A cloth boot covers a robot's wrist and ends at the tool. The wrist's axes 4 and 6 each turn the tool ±180° against the boot, at up to 250 and 360°/s, and with the wrist straight the two add up. The cloth must not be twisted. This part carries the end of the boot.

- Datum: tool flange face at z = 0, z pointing back into the wrist.
- Tool adapter: a round aluminium hub 119 mm across, from z = -26 to 0, standing on a wider plate at z = -26.
- At z = 0 the hub is bolted to a steel disc 125 mm across, with a 1 mm chamfer.
- Boot: its lowest layer is a cloth washer of 132 mm bore and 200 mm outside, which is glued on.
- Load: the drag of folded cloth.
- Hot, dusty, no lubrication.
- 20 a year.

If the hub turns inside a loose ring, the cloth can stand still. So this is a plain sliding ring, trapped between the adapter's plate and the tool disc with no fasteners of its own.

The bore is 119.5 mm, a quarter of a millimetre a side on the hub. The height is 25.5 mm in a space of 26 mm. Inside its chamfer the disc's face overlaps the bore by 1.75 mm a side, so the ring can't slip off. A chamfer at the bore's lower edge leads the ring onto the hub, and one at the collar's upper edge leads the cloth on.

A collar of 131 mm centres the cloth washer. Below it a flange of 150 mm, 3 mm thick, gives a glue face 9 mm wide.

Phenolic laminate slides dry on aluminium, doesn't melt when hot and is light. Turning it from laminate tube cuts away at least 57% of the stock, mostly beside the collar, but a solid disc would lose 84%. Both diameters come out true to the bore.

The part in build123d (millimetres):

```python
"""Cuff ring. Turns freely on the head adapter's hub, so that axes 4 and 6 don't twist the boot"""

from build123d import *

LEAD_IN = 0.8
ADAPTER_HUB = 26
CLOTH = 3
SWIVEL, SWIVEL_PLAY = (119, 131, 150), 0.5  # the ring on which the boot's cuff turns: hub, collar and flange


def turned(profile, face=Plane.XY, mode=Mode.ADD):
    """Revolves corners (diameter, z); a third value chamfers that corner, or rounds it if negative."""
    with BuildSketch(Plane(face.origin, x_dir=face.x_dir, z_dir=-face.y_dir)) as sketch:
        Polygon(*[(d / 2, z) for d, z, *_ in profile], align=None)
        for d, z, size in (corner for corner in profile if len(corner) == 3):
            (chamfer if size > 0 else fillet)(sketch.vertices().sort_by_distance((d / 2, z, 0))[0], abs(size))
    revolve(sketch.sketch.faces(), Axis(face.origin, face.z_dir), mode=mode)


CUFF_SEAT = SWIVEL_PLAY / 2 + CLOTH - ADAPTER_HUB

(hub, collar, flange), top = SWIVEL, -SWIVEL_PLAY / 2
with BuildPart() as ring:
    turned([(hub + SWIVEL_PLAY, CUFF_SEAT - CLOTH, LEAD_IN), (flange, CUFF_SEAT - CLOTH), (flange, CUFF_SEAT), (collar, CUFF_SEAT), (collar, top, LEAD_IN), (hub + SWIVEL_PLAY, top)])

result = ring.part
```
